A drone's speed controller sits on a flat platform under its motor. Design the cover that keeps water off it and carries the motor. Datum: the motor's axis, heights above the platform, x outward.

- Platform: x −92 to 46, 64 mm wide. M3 screws come up through it at x −76 and 30, y ±27.5.
- Controller: x −85 to 38, 45 mm wide, up to 16 mm high, except for two 18 mm capacitors at (−75, ±10), 27 mm high. Its socket for the motor's plug, at x −56 to −44, reaches out to y −27.5.
- Motor foot: four M4 threads on a 44 mm circle, at 45° to x. The spinning bell has a 52 mm radius and starts 7 mm above the foot's face.
- The motor's leads come down at (−36, 16.5) with an 18 × 6 mm plug already fitted.
- Motor pull: 240 N upward, all through this part.
- Water jets from any side; the joint is reopened for service.
- 600 needed a year.

The cover is also the motor's mount, so I mill it from solid 6061-T6: an inverted box with 2 mm walls and a 3 mm roof whose top is 27 mm above the platform.

The capacitors are as tall as that roof. Raising the whole roof would lift the motor as well, so only the inboard end has a hump, 31 mm high outside and 2 mm clear of them inside. It ends at x −58, outside the bell's 52 mm radius.

Four bosses inside the corners take the M3 screws in blind threads, so no water follows them in. The rim stops 0.8 mm above the platform, and a pad round each screw bears on it. A 1 mm gasket is thus squeezed by a fifth, however hard the screws are tightened. The motor's four screws go up through the roof from inside.

A 22 × 8 mm slot passes the fitted plug, and a split grommet then closes it round the leads.

The part in build123d (millimetres):

```python
"""Controller housing. An inverted box: the motor stands on its roof, the speed controller's capacitors in its hump. Its screws and the motor's go in with sealant. The platform's top is at z = 25."""

import math
from build123d import *

Y = Vector(0, 1, 0)
Z = Vector(0, 0, 1)
UPWARD = (Align.CENTER, Align.CENTER, Align.MIN)
DOWNWARD = (Align.CENTER, Align.CENTER, Align.MAX)
SIDES = (1, -1)


def facing(point, way):
    """A place whose z points along way: the mouth of a hole, or the seat of a screw's head."""
    return Plane(origin=point, z_dir=way).location


def heading(angle):
    return Vector(math.cos(math.radians(angle)), math.sin(math.radians(angle)), 0)


PITCH = {3: 0.5, 4: 0.7, 5: 0.8, 6: 1.0}
CLEAR = {3: 3.4, 4: 4.5, 5: 5.5, 6: 6.6}
POD_XS, POD_W, POD_CORNER = (-92, 46), 64, 8
PLATFORM_ZS = (21, 25)
HOUSING_TOP, HOUSING_WALL, HOUSING_ROOF, HUMP_END, HUMP_TOP = 52, 2, 3, -58, 56
HOUSING_SCREWS = [(x, s * 27.5) for x in (-76, 30) for s in SIDES]
HOUSING_BOSS_R, POCKET_CORNER, HOUSING_THREAD = 4.5, 3.5, 8
HOUSING_PAD = (6, 0.8)
PHASE_AT, PHASE_SLOT = (-36, 16.5), (8, 14)  # the slot in the roof, which passes the plug on the motor's leads: width, distance between the centres of its ends
MOTOR_SCREW_R = 22
MOTOR_SCREWS = [facing(heading(a) * MOTOR_SCREW_R + Z * (HOUSING_TOP - HOUSING_ROOF), -Z) for a in (45, 135, 225, 315)]


def drill(places, d, depth):
    """Holes that run into the piece from each place."""
    with Locations(*places):
        Cylinder(d / 2, depth, align=DOWNWARD, mode=Mode.SUBTRACT)


def tap_blind(places, d, depth):
    """Blind threads, with the core hole three pitches deeper."""
    drill(places, d, depth)
    drill(places, d - PITCH[d], depth + 3 * PITCH[d])


def rod(place, d, length, mode=Mode.ADD):
    with Locations(place):
        Cylinder(d / 2, length, align=UPWARD, mode=mode)


def block(xs, ys, zs, mode=Mode.ADD):
    with Locations((sum(xs) / 2, sum(ys) / 2, sum(zs) / 2)):
        Box(abs(xs[1] - xs[0]), abs(ys[1] - ys[0]), abs(zs[1] - zs[0]), mode=mode)


def opening(d, pitch, at):
    """A round hole, or with a pitch an oval one."""
    with BuildSketch(Plane(at)) as outline:
        SlotCenterToCenter(pitch, d) if pitch else Circle(d / 2)
    return outline.sketch


def pod_plan(z, xs=POD_XS, inset=0):
    with BuildSketch(Plane.XY.offset(z)) as plan:
        with Locations((sum(xs) / 2, 0)):
            RectangleRounded(xs[1] - xs[0] - 2 * inset, POD_W - 2 * inset, POD_CORNER - inset)
    return plan.sketch


HOUSING_TAPS = [facing((x, y, PLATFORM_ZS[1]), -Z) for x, y in HOUSING_SCREWS]
PHASE_ENTRY = Plane((*PHASE_AT, HOUSING_TOP - HOUSING_ROOF), Y, Z).location


def housing_room(wall):
    """The plan inside a wall that runs round the four screw bosses."""
    with BuildSketch(Plane.XY.offset(PLATFORM_ZS[1])) as room:
        add(pod_plan(0, inset=wall))
        with Locations(*HOUSING_SCREWS):
            Circle(HOUSING_BOSS_R, mode=Mode.SUBTRACT)
        fillet([v for v in room.vertices() if any(abs(math.dist((v.X, v.Y), p) - HOUSING_BOSS_R) < 1e-3 for p in HOUSING_SCREWS)
                and abs(abs(v.Y) - POD_W / 2 + wall) < 1e-3], POCKET_CORNER)
    return room.sketch


rim = PLATFORM_ZS[1] + HOUSING_PAD[1]
with BuildPart() as housing:
    extrude(pod_plan(rim), HUMP_TOP - rim)
    block((HUMP_END, POD_XS[1]), (-POD_W, POD_W), (HOUSING_TOP, HUMP_TOP), Mode.SUBTRACT)
    extrude(housing_room(HOUSING_WALL), HOUSING_TOP - HOUSING_ROOF - PLATFORM_ZS[1], mode=Mode.SUBTRACT)
    with BuildSketch(Plane.XY.offset(PLATFORM_ZS[1])):
        with Locations(((POD_XS[0] + HUMP_END) / 2, 0)):
            RectangleRounded(HUMP_END - POD_XS[0] - 4 * HOUSING_WALL, POD_W - 4 * HOUSING_BOSS_R - 2, POD_CORNER - 1)
    extrude(amount=HUMP_TOP - HOUSING_WALL - PLATFORM_ZS[1], mode=Mode.SUBTRACT)
    for x, y in HOUSING_SCREWS:
        rod(Pos(x, y, PLATFORM_ZS[1]), *HOUSING_PAD)
    tap_blind(HOUSING_TAPS, 3, HOUSING_THREAD)
    drill(MOTOR_SCREWS, CLEAR[4], HOUSING_ROOF)
    extrude(opening(*PHASE_SLOT, PHASE_ENTRY), HOUSING_ROOF, mode=Mode.SUBTRACT)

result = housing.part
```
